Design the link between the first two axes of a robot's shoulder, 200 a year. The axes cross at the datum, the first along y and the second along x. The first drive's output face is at y −58 and looks outwards, with a 20 mm pilot, six M4 on a 41 mm circle and a 3 mm dowel at x 20.5; the second drive, 74 mm in diameter, lies on the x axis with its rear face at x −42, a 59 mm pilot, four M4 on 66.5 mm and two 3 mm dowels ±112.5 degrees from +y. Either drive can peak at 82 N m. A 4 mm cable leaves the first drive's bore and has to enter the second from behind; covers begin at x −55 and fix with M2.5 at x −42 and −16, y −54, z ±26.

One face looks along y and the other along x, so I mill an L from aluminium angle, 10 mm thick, in two set-ups, and turn it twice more to drill and tap its two edges. The corner comes free with the stock and needs no joint.

The leg on the first drive is 52 mm wide with a 26 mm radius end, just over the output flange. The second leg widens to a 37 mm radius, the drive's own size, and its back at x −52 stays 3 mm inside the cover.

The cable runs along the inside of the first leg and must then pass the second, so a 7 mm slot leads from that leg's bore almost into the corner. This is the weak place, because the first drive's torque twists the leg there. Two strips of 22.5 × 10 mm carry 82 N m at about 73 MPa in shear, which 6061-T6 stands. Four M2.5 threads in the edges take the covers.

CAD program (OpenSCAD, mm):

```openscad
// Shoulder yoke.

$fn = 96;

PITCH = 0.45;  // M2.5
CLEAR = 4.5;   // M4
DOWEL_PLAY = 0.1;
SLIDE = 0.02;

// the drive, size 20
d = 74;
length = 83;
flange_d = 50;
out_pcd = 41;
out_m = 4;
out_n = 6;
out_pilot = 20;
rear_pcd = 66.5;
rear_pilot = 59;
cable = 4;
dowel = ceil(out_m * 0.7);
pin_d = 3;

PIN_ANGLE = 112.5;
SHOULDER_Y = 192;
A1_Y = 134;
A2_X = 41;
SHOULDER_T = 10;

back = length - A2_X + SHOULDER_T;
drop = SHOULDER_Y - A1_Y;
half_width = 26;
eps = 0.01;

// Places on a bolt circle.
module circle_of(pcd, count, start = 0)
    for (k = [0 : count - 1])
        rotate(start + 360 * k / count) translate([pcd / 2, 0]) children();

// A blind thread for a screw that reaches so far in, against z.
module tapped(m, reach) {
    translate([0, 0, -reach - 2 * PITCH])
        cylinder(d = m, h = reach + 2 * PITCH + eps);
    translate([0, 0, -reach - 5 * PITCH])
        cylinder(d = m - PITCH, h = reach + 5 * PITCH + eps);
}

// The pilot bore, screw and dowel holes for the drive's output face.
module out_seat() {
    circle(d = out_pilot);
    circle_of(out_pcd, out_n, 180 / out_n) circle(d = CLEAR);
    translate([out_pcd / 2, 0]) circle(d = dowel + DOWEL_PLAY);
}

// The same for its rear face. The keyhole, toward -x, lets the cable pass the drive.
module rear_seat(keyhole) {
    slot_w = ceil(1.5 * cable + 1);
    circle(d = rear_pilot);
    circle_of(rear_pcd, 4, 45) circle(d = CLEAR);
    for (k = [-1, 1])
        rotate(k * PIN_ANGLE) translate([rear_pcd / 2, 0]) circle(d = pin_d + SLIDE);
    hull()
        for (x = [-keyhole + slot_w / 2, -slot_w / 2])
            translate([x, 0]) circle(d = slot_w);
}

// One leg of a bracket: parallel from the corner as far as flat, then tangent to a round end about reach.
module lobe(reach, radius, half_width, flat)
    offset(r = -8) offset(delta = 8) {
        translate([0, -half_width]) square([flat, 2 * half_width]);
        hull() {
            polygon([[flat, -half_width], [reach, 0], [flat, half_width]]);
            translate([reach, 0]) circle(r = radius);
        }
    }

module out_leg()
    difference() {
        lobe(back, max(flange_d / 2 + 0.5, min(half_width, flange_d / 2 + 2)), half_width, 20);
        translate([back, 0]) out_seat();
    }

module rear_leg()
    difference() {
        lobe(drop, d / 2, half_width, 16);
        translate([drop, 0]) rear_seat(drop - SHOULDER_T - 0.5);
    }

difference() {
    // Two legs cut from one aluminium angle.
    translate([-back, -drop, 0]) {
        rotate([-90, 0, 0]) linear_extrude(SHOULDER_T) out_leg();
        rotate([90, 0, 90]) linear_extrude(SHOULDER_T) rear_leg();
    }

    // yoke screws
    for (side = [0, 1], x = [-42, -16])
        mirror([0, 0, side])
            translate([x, A1_Y - SHOULDER_Y + 4, half_width]) tapped(2.5, 5.5);
}
```
